- Needed: 20,000 a year, for a children's robot under EN 62115. It opens only with a tool, and its fasteners must stay with it.
- Job: closes the battery's compartment in the robot's back and holds the pack still.
- Datum: x from the centre, y rearward from the robot's middle, z from the floor.
- Compartment rim at y 27.6: outside 73 wide from z 59.5 to 101.1, then 47.6 wide up to z 114.8.
- Surrounding shell: outer face y 29.8, open round the compartment and out to x ±46.3 at z 84.5.
- Frame bosses: 5.6 mm, at (±41.5, 84.5), ending at y 25.8, for 2.6 mm threads.
- Pack: 98 g, 68 x 37.2, rear face y 24.95, centred on z 80.3, with long edges rounded to 9 mm. Two foam strips of 8 x 26 x 4 go between pack and cover, and push with about 20 kPa.
- The robot lies on its back while it charges, on torso and wheels, which reach y 32.

The foam pushes with only 2 x 8 x 26 mm² x 0.02 MPa = 8 N, so a flat ABS plate of 2.2 mm is enough. It is moulded in a two-plate tool. It rests on the compartment's rim and ends flush with the shell, with 0.2 mm of gap all round.

Two ears reach out to the frame's bosses, so the screws lie outside the battery's room. Bosses 1.8 mm high under the ears land on them.

The screw holes are 2.2 mm, narrower than the 2.6 mm thread. Screws with a necked shank turn freely in them but can't drop out. Wells of 5.6 mm sink the heads just below the cover's face.

Two ribs, 4 mm high and 1.4 thick, stiffen the plate along its length. They run 17 mm above and below the pack's middle, where its rounded edges leave room, so they don't touch it.

The model, in build123d:

```python
"""Battery cover. Its necked screws stay in it: their threads are wider than its holes"""

import math
from build123d import *

WALL = 2.2
RIB_DRAFT = 0.5
LEAD_IN = 0.3
WELL_D = 5.6
WELL_OD = 8.6
TORSO_DEPTH = 32
BELT_DEPTH = TORSO_DEPTH - WALL
TAB_X = 41.5
TAB_PEG_Z = 84.5
PACK_Z = 80.3
POCKET_W, POCKET_H, POCKET_WALL, PLUG_BAY = 34.7, 19, 2, (22, 113)
COVER_Y, COVER_SEAT, COVER_EAR = BELT_DEPTH - WALL, 25.8, 4.6
CAPTIVE_HOLE = 2.2
AXES = {"x": Vector(1, 0, 0), "y": Vector(0, 1, 0), "z": Vector(0, 0, 1)}
CUT = Mode.SUBTRACT


def pair(points):
    """The points and their mirror images about the centre line."""
    return [q for x, *rest in points for q in ([(x, *rest), (-x, *rest)] if x else [(x, *rest)])]


def lean(length, draft):
    return abs(length) * math.tan(math.radians(draft))


def polygon(corners):
    """A closed outline through corners of (u, v) or (u, v, radius)."""
    with BuildSketch() as sketch:
        with BuildLine():
            ends = []
            for k, corner in enumerate(corners):
                at, r = Vector(corner[:2]), corner[2] if len(corner) > 2 else 0
                a, b = ((Vector(c[:2]) - at).normalized() for c in (corners[k - 1], corners[(k + 1) % len(corners)]))
                half = math.radians(a.get_angle(b)) / 2
                ends.append((at + a * r / math.tan(half), at + b * r / math.tan(half)))
                if r:
                    ThreePointArc(ends[-1][0], at + (a + b).normalized() * (r / math.sin(half) - r), ends[-1][1])
            for k in range(len(ends)):
                Line(ends[k - 1][1], ends[k][0])
        make_face()
    return sketch.sketch


def symmetric(half):
    return polygon(half + [(-x, *rest) for x, *rest in reversed(half) if x])


def oblong(u0, u1, v0, v1, r=0):
    return polygon([(u0, v0, r), (u1, v0, r), (u1, v1, r), (u0, v1, r)])


def inset(sketch, amount):
    return Sketch([Face(f.outer_wire().offset_2d(-amount, kind=Kind.INTERSECTION)) for f in sketch.faces()])


def plane(axis, at):
    """The sketch plane across an axis: (y, z) for x, (x, z) for y, (x, y) for z."""
    return {"x": Plane.YZ.offset(at), "y": Plane.XZ.offset(-at), "z": Plane.XY.offset(at)}[axis]


def pad(sketch, axis, start, end, draft=0, mode=Mode.ADD):
    """Extrudes a sketch along an axis; with draft it narrows from start to end."""
    if draft:
        return blend(sketch, inset(sketch, lean(end - start, draft)), axis, start, end, mode)
    return extrude((plane(axis, start) * sketch).faces(), abs(end - start), dir=AXES[axis] * (end - start), mode=mode)


def blend(first, last, axis, start, end, mode=Mode.ADD):
    return loft([(plane(axis, start) * first).face(), (plane(axis, end) * last).face()], ruled=True, mode=mode)


def turned(profile, axis="z", points=((0, 0),), mode=Mode.ADD):
    """Revolves a profile of (radius, height[, corner radius]) about the axis, once at each point."""
    with BuildPart() as one:
        revolve((Plane.XZ * polygon([(r, -h if axis == "y" else h, *rest) for r, h, *rest in profile])).faces(), Axis.Z)
    return add([plane(axis, 0).location * Pos(point) * one.part for point in points], mode=mode)


def peg(d, points, axis, start, end, draft=0, mode=Mode.ADD):
    """Round bosses of diameter d at their start; a negative draft widens them toward the end."""
    return turned([(0, start), (d / 2, start), (d / 2 - lean(end - start, draft), end), (0, end)], axis, points, mode)


def hole(d, points, axis, mouth, end, draft=0, mode=CUT):
    """Holes with a lead-in at their mouth."""
    step = math.copysign(LEAD_IN, end - mouth)
    return turned([(0, mouth), (d / 2 + LEAD_IN, mouth), (d / 2, mouth + step), (d / 2 - lean(end - mouth, draft), end), (0, end)],
                  axis, points, mode)


def pocket_outline(by, r):
    """The battery's pocket, with a bay above it for the plug, the lead's slack and a finger on each side."""
    w, h, (bay_w, bay_top) = POCKET_W + by, POCKET_H + by, PLUG_BAY
    return symmetric([(w, PACK_Z - h, r), (w, PACK_Z + h, r), (bay_w + by, PACK_Z + h, 1), (bay_w + by, bay_top + by, r)])


def cover_outline(by=0.0):
    with BuildSketch() as sketch:
        add(pocket_outline(POCKET_WALL + by, 3 + by))
        with Locations((0, TAB_PEG_Z)):
            SlotCenterToCenter(2 * TAB_X, 2 * (COVER_EAR + by))
    return sketch.sketch


screws = pair([(TAB_X, TAB_PEG_Z)])
with BuildPart() as cover:
    pad(cover_outline(), "y", COVER_Y, BELT_DEPTH)
    peg(WELL_OD, screws, "y", COVER_SEAT, COVER_Y)
    for z in (PACK_Z - POCKET_H + 2, PACK_Z + POCKET_H - 2):
        pad(oblong(2 - POCKET_W, POCKET_W - 2, z - 0.7, z + 0.7), "y", COVER_Y, COVER_Y - 4, RIB_DRAFT)
    hole(WELL_D, screws, "y", BELT_DEPTH, COVER_Y - 0.2)
    peg(CAPTIVE_HOLE, screws, "y", COVER_SEAT, COVER_Y, mode=CUT)

result = cover.part
```
